Each long side of a pump cabinet's door needs a seal against kitchen splashes, the same left and right, 400 a year. Measured from the door's centre, it sits on a flat of the door's back that runs from 70.5 to 74.8 mm out, and closes on a flat steel stop from 70 to 80 mm out, with 2.25 mm between the two when the door is shut; seals across the top and bottom have their inner edges 337.5 mm above and below the centre, and it must meet them without a gap. The latch is turned by hand and should hold no more than about 50 N, of which the top and bottom seals already use 9 N.

With 41 N left for the strip on the latch's side, the seal has to be soft. It is a self-adhesive strip of soft EPDM foam (ASTM D1056 grade 2A0), cut on a steel-rule die, so it needs no mould.

The strip is 3 mm thick. In the 2.25 mm gap it is squeezed by 0.75 mm, a quarter of its thickness, and at that squeeze this grade presses with less than 15 kPa.

A width of 4 mm fits the 4.3 mm flat, and the strip lands wholly on the stop. The force is at most 675 × 4 × 0.015 = 41 N. A 5 mm strip would hang over the flat's edge and could press with 51 N.

The length of 675 mm reaches from one cross seal to the other, so the ends butt against their sides and close the corners. Both ends are cut square, and the strip fits either side of the door.

The part in build123d (millimetres):

```python
"""Door seal. Its length lies along y; the origin is the middle of its glued face, which sits 72.5 mm out from the door's centre."""

from build123d import *

STANDING = (Align.CENTER, Align.CENTER, Align.MIN)
BASE_Z = 120
FRAME_Z = 894
RAIL_H = 40
POST_L = FRAME_Z - BASE_Z
OPENING_H = POST_L - 2 * RAIL_H
DOOR_GAP = 2.5
DOOR_H = OPENING_H - 2 * DOOR_GAP
DOOR_LIP = 7  # folded in behind the door's long edges
SEAL_W = 4
SEAL_T = 3
SEAL_Z = DOOR_H / 2 - DOOR_LIP + SEAL_W / 2

with BuildPart() as seal:
    Box(SEAL_W, 2 * SEAL_Z - SEAL_W, SEAL_T, align=STANDING)

result = seal.part
```
